This wall closes the conveyor end of a palletizing robot's welded steel base and ties its two outriggers together.

Measure from the middle of its bottom edge, which stands 20 mm off the floor.
- The deck's underside is 160 mm up. The outriggers' outer faces are at ±575 mm.
- Inside, a 12 mm thick foot beam meets the wall between ±277 mm, with its underside 16 mm up. Levelling feet stand under it at ±200 mm, 43 mm behind the wall. Their M16 lock nuts, 24 mm across flats, must be turned from outside.
- Outside, two anchor lugs, 70 mm wide and 12 mm thick, join at ±340 mm, undersides 16 mm up. Each may pull up with 1.9 kN, 40 mm from the wall.
- It stands indoors in dry halls, and 150 are needed a year.

The wall has to span both outriggers and still let a spanner reach the feet. One flat S235 plate does this, 1,150 × 160 × 5 mm, cut by laser, welded in and then coated. It needs no bend, because deck and beam stiffen it.

At ±200 mm a notch 110 mm wide rises 16 mm from the bottom edge. It ends level with the beam's underside, so the whole lock nut is open to a spanner that can swing. Its upper corners have a radius of 8 mm.

The beam ends short of the lugs, so each lug puts 1.9 kN × 40 mm = 76 N m into the plate alone. If twice the lug's width works, that is 76,000 ÷ (140 × 5² ÷ 6) = 130 MPa, under S235's yield. This spread is an assumption, and the place to watch in a load test.

Under each outrigger the edge also has an arch 40 mm high.

The model, in CadQuery:

```python
"""Base rear. z = 0 is the floor, 20 under the wall's bottom edge; x = 0 is the wall's inner face, and x points outward."""

import cadquery as cq

BASE_LOW = 20
BASE_TOP = 190
DECK_T = 10
BASE_T = 5
OUTRIGGER_Y = 575
OUTRIGGER_ARCH = ((384, BASE_LOW), (420, 60), (556, 60), (564, BASE_LOW))
BEAM_Z = 36
FEET_Y = 200
WALL_H = BASE_TOP - DECK_T - BASE_LOW


def outrigger_arch(side):
    return (
        cq.Workplane("YZ")
        .polyline([(side * y, z) for y, z in OUTRIGGER_ARCH])
        .close()
        .extrude(BASE_T)
    )


def wall(width):
    return (
        cq.Workplane("YZ", origin=(0, 0, BASE_LOW))
        .rect(width, WALL_H, centered=(True, False))
        .extrude(BASE_T)
    )


def spanner_notches():
    return (
        cq.Workplane("YZ")
        .pushPoints([(side * FEET_Y, BASE_LOW) for side in (-1, 1)])
        .rect(110, 2 * (BEAM_Z - BASE_LOW))
        .extrude(BASE_T)
        .edges("|X")
        .fillet(8)
    )


plate = wall(2 * OUTRIGGER_Y).cut(spanner_notches())
for side in (-1, 1):
    plate = plate.cut(outrigger_arch(side))

result = plate
```
